The charging contacts of a mobile robot need a mount that insulates them from its steel rear cover. From the middle of the cover's opening, 70 × 34 mm, the cover has M4 threads 55 mm to either side. Two copper contacts, 80 × 14 × 2 mm, lie level on the outside, 10 mm above and below the middle. Each has M4 studs 25 mm either side of centre to hold it, and a central stud whose 8 mm brass spacer must bear directly on the copper. The contacts carry 29.2 V and 8 A, and sprung dock pins press on them as the robot backs in. The place is damp with disinfectant mist, and 500 sets are built a year.

I use a flat plate of 5 mm acetal. It insulates, takes up hardly any water and stands the dock's knocks. Chlorine can attack acetal, so its life in the mist is to be tested. All its features are through holes, so it is laser-cut from sheet and needs no mould.

The plate is 130 × 44 mm. It covers the opening with 30 mm to spare at each end, where the two cover screws pass, and 5 mm above and below. The contacts lie 6 mm apart, and the same 5 mm of plastic stands out beyond their edges. The cover screws are 11 mm from the contacts' ends.

Four 4.5 mm holes take the holding studs. The two central holes are 9 mm, not 4.5, so that the 8 mm spacers pass through freely and stand on the copper. Plastic creeps under a nut, and a current-carrying joint clamped through it would loosen and heat up. Here only the holding studs and the cover screws squeeze the plastic.

The part in FreeCAD (millimetres):

```python
"""Contact carrier."""

import FreeCAD as App
import Part
from FreeCAD import Vector

CLEARANCE = {3: 3.4, 4: 4.5, 5: 5.5, 6: 6.6, 8: 9, 12: 12.5}


def pairs(*points):
    """Each point and its twin across the robot's middle."""
    return [(side * x, y) for x, y in points for side in (1, -1)]


def corners(dx, dy, x=0, y=0):
    return [(x + i * dx / 2, y + j * dy / 2) for j in (-1, 1) for i in (1, -1)]


CHARGE_CARRIER = (130, 44)
CHARGE_CARRIER_T = 5
CHARGE_SCREWS = pairs((55, 0))
CONTACT_PITCH = 20
STUD_PITCH = 50
TERMINAL_SPACER = (8, 4.3, 10)  # passes freely through the carrier, so that each lug is clamped metal to metal


def holes(piece, z, points, d, depth):
    """Holes that go from the level z down into the piece."""
    return piece.cut([Part.makeCylinder(d / 2, depth, Vector(x, y, z - depth)) for x, y in points])


def panel(size, radius, thickness):
    width, height = size
    plate = Part.makeBox(width, height, thickness, Vector(-width / 2, -height / 2, 0))
    upright = [e for e in plate.Edges if e.BoundBox.ZLength > thickness / 2]
    return plate.makeFillet(radius, upright)


carrier = panel(CHARGE_CARRIER, 5, CHARGE_CARRIER_T)
carrier = holes(carrier, CHARGE_CARRIER_T, CHARGE_SCREWS + corners(STUD_PITCH, CONTACT_PITCH), CLEARANCE[4], CHARGE_CARRIER_T)
carrier = holes(carrier, CHARGE_CARRIER_T, [(0, -CONTACT_PITCH / 2), (0, CONTACT_PITCH / 2)], TERMINAL_SPACER[0] + 1, CHARGE_CARRIER_T)

result = carrier
Part.show(result)
```
